Ahead of each elevon the wing is an open slot between two 0.8 mm plastic skins. Something has to close it and keep the skins apart, since the elevon hangs from the upper one by a tape hinge.

The wing sweeps back 24°. Distances aft are from the leading edge, along the flight direction. The hinge line is at 280 mm, and both skins end 0.8 mm ahead of it. Just ahead of that edge their inner faces lie about 4.7 mm above and 7.8 mm below the chord plane. The elevon reaches from 705 to 1,163 mm out from the centreline; the wing's straight part ends at 1,165. Ribs, 3 mm thick and about 58 mm apart, come from the front and stop at your part. Air loads on the elevon reach 15 N. 400 a year.

With 15 N spread over half a metre, strength hardly matters; a straight, light edge for the skins does. A strip of 3 mm plywood, laser cut, gives that.

It stands upright between the skins, about 12 mm high and 520 mm long, and runs along the sweep parallel to the hinge. Both long edges are glued to the skins, which turns the slot into a closed section. The wing falls away towards the tail, so the height is taken at the shallower of the strip's two faces on each skin, and it drops in without forcing.

Its middle lies 276.4 mm behind the leading edge. That leaves about 1 mm of skin past its rear face, so the tape hinge is backed almost to its line. The strip starts 15 mm inboard of the elevon, so the cut-out's corner is supported too.

The model, in OpenSCAD:

```openscad
// Rear spar. x runs outboard along the sweep from the strip's inboard end, 690 from the centreline; y is up from the chord plane; z = 0 is the middle of its thickness.

$fn = 96;

GLUE = 0.1;
SWEEP = 24;
TAPER_X = 1165;
CHORD = 335;
SKIN = 0.8;
EDGE = 1.3;
COS_SWEEP = cos(SWEEP);

// The wing's section is constant along the spar.
UPPER = 22.5;
LOWER = 10;
REFLEX = 4;

RIB_T = 3;
ELEVON_X = [705, 1163];
ELEVON_CHORD = 55;

HINGE_AT = CHORD - ELEVON_CHORD;
REAR_SPAR_AT = HINGE_AT - 3.6;
REAR_SPAR_X = [ELEVON_X[0] - 15, TAPER_X];

// NACA four-digit thickness at s of the chord, 1 at its highest.
function thickness(s) =
    10 * (0.2969 * sqrt(s) - 0.126 * s - 0.3516 * pow(s, 2) + 0.2843 * pow(s, 3) - 0.1036 * pow(s, 4));

// Distance of the upper (1) or lower (-1) face from the chord plane, at so far behind the leading edge.
function height(at, half) =
    let (s = at / CHORD, rear = max(s - 0.4, 0) / 0.6)
    EDGE * s + ((half > 0 ? UPPER : LOWER) - 0.3 * EDGE) * thickness(s)
        - half * REFLEX * 6.75 * pow(rear, 2) * (1 - rear);

// Height of the upper (1) or lower (-1) face, or of the face so far under it.
function skin_z(at, half, wall = 0) =
    let (slope = (height(at + 0.1, half) - height(at - 0.1, half)) / 0.2 / COS_SWEEP)
    half * max(height(at, half) - wall * norm([1, slope]), 0.1);

// Height of the spar's edge, which clears the skin on both of its sides.
function edge(at, t, half) =
    half * min([for (k = [1, -1]) half * skin_z(at + k * t / 2 / COS_SWEEP, half, SKIN + GLUE / 2)]);

module spar(stations, at, t) {
    bottom = edge(at, t, -1);
    top = edge(at, t, 1);
    translate([0, bottom, -t / 2])
        cube([(stations[1] - stations[0]) / COS_SWEEP, top - bottom, t]);
}

spar(REAR_SPAR_X, REAR_SPAR_AT, RIB_T);
```
